- Joins one interrupter's push rod to the bar that drives all three phases, and carries the contact spring between them.
- Datum: the rod's front end, breaker open; distances run forward.
- Rod: 24 mm glass fibre, M16 thread 44 deep, end face 22 across.
- Bar: 22 thick with a 12 mm hole, its rear flat at 62.6. An M10 lock nut, 11.4 high, bears on its front flat at 84.6 and sets the spring's extra travel. A socket reaches the nut through a 26 mm hole in a plate whose rear face lies at 100.
- Spring: 34 outside, 22 inside, wire 6, and 58.6 long between bar and stem. It presses 1100 N open, 1620 N closed.
- In closing, the bar runs up to 5.2 mm along the stem toward the rod.
- Dry, indoors. 3600 a year.

The hexagon in the middle does three jobs: a spanner turns it, the spring sits on it, and it bears on the rod's end. At 32 across flats it covers the 28 mm circle on which the spring's wire runs. Closing force passes through its face: 1620 N on π/4 × (22² − 16²) = 179 mm² is 9 MPa, so the thread in the glass fibre doesn't carry it.

I turn the stem from C45 hexagon bar, which needs no milling for the flats, and zinc plate it. The M16 stud is 40 long and is bonded in. A 13 mm relief behind its thread lets the hexagon come fully home.

A 20 mm land guides the spring with 1 mm of room all round. It stops 18.6 short of the open bar, which comes at most 5.2 closer. The 10 mm end stands 14 beyond the bar's front flat, enough for the nut with 2.6 left over.

The model, in FreeCAD:

```python
"""Spring stem. Screwed and bonded into the push rod by its hexagon, which seats the contact spring. The nut on its far end sets the wipe."""

import FreeCAD as App
import Part
from FreeCAD import Vector
from math import asin, cos, degrees, radians, sin, tan

LEAD_IN = 1
EDGE_BREAK = 0.5
M16_RELIEF, THREAD_RELIEF = 13, 4  # DIN 76
CONTACT_GAP, WIPE = 9, 4  # the latch and the drive's give take 1 of the wipe
PUSH_ROD_Y = 220
STEM_STUD = 40
STEM_HEXAGON = 32
LIFT = 2 * (CONTACT_GAP + WIPE)
LEVER = 80
FORK = 40
PUSH_FLATS = 22
SWITCH_SHAFT_Y = 153
SWITCH_ANGLE = degrees(asin(LIFT / 2 / LEVER))
PUSH_BAR_Y = SWITCH_SHAFT_Y - FORK * tan(radians(SWITCH_ANGLE))


def hexagon(flats, start, end):
    """A hexagonal bar along z, with a corner on +x."""
    r = flats / 2 / cos(radians(30))
    points = [Vector(r * cos(radians(a)), r * sin(radians(a)), start) for a in range(0, 361, 60)]
    points[-1] = points[0]
    return Part.Face(Part.makePolygon(points)).extrude(Vector(0, 0, end - start))


def turn(*profile):
    """Revolves a profile of (radius, height) about the z axis."""
    points = [Vector(r, 0, z) for r, z in profile]
    face = Part.Face(Part.makePolygon(points + points[:1]))
    return face.revolve(Vector(0, 0, 0), Vector(0, 0, 1), 360)


seat, corners = PUSH_ROD_Y - PUSH_BAR_Y, STEM_HEXAGON / cos(radians(30))
end = seat + PUSH_FLATS / 2 + 14

stem = turn(
    (0, -STEM_STUD),
    (16 / 2 - LEAD_IN, -STEM_STUD),
    (16 / 2, -STEM_STUD + LEAD_IN),
    (16 / 2, -THREAD_RELIEF),
    (M16_RELIEF / 2, -THREAD_RELIEF),
    (M16_RELIEF / 2, 0),
    (corners / 2 + 1, 0),
    (corners / 2 + 1, 4),
    (20 / 2, 4),
    (20 / 2, 44 - EDGE_BREAK),
    (20 / 2 - EDGE_BREAK, 44),
    (10 / 2, 44),
    (10 / 2, end - LEAD_IN),
    (10 / 2 - LEAD_IN, end),
    (0, end),
)
stem = stem.common(hexagon(STEM_HEXAGON, -STEM_STUD, 2 * seat))

result = stem
Part.show(result)
```
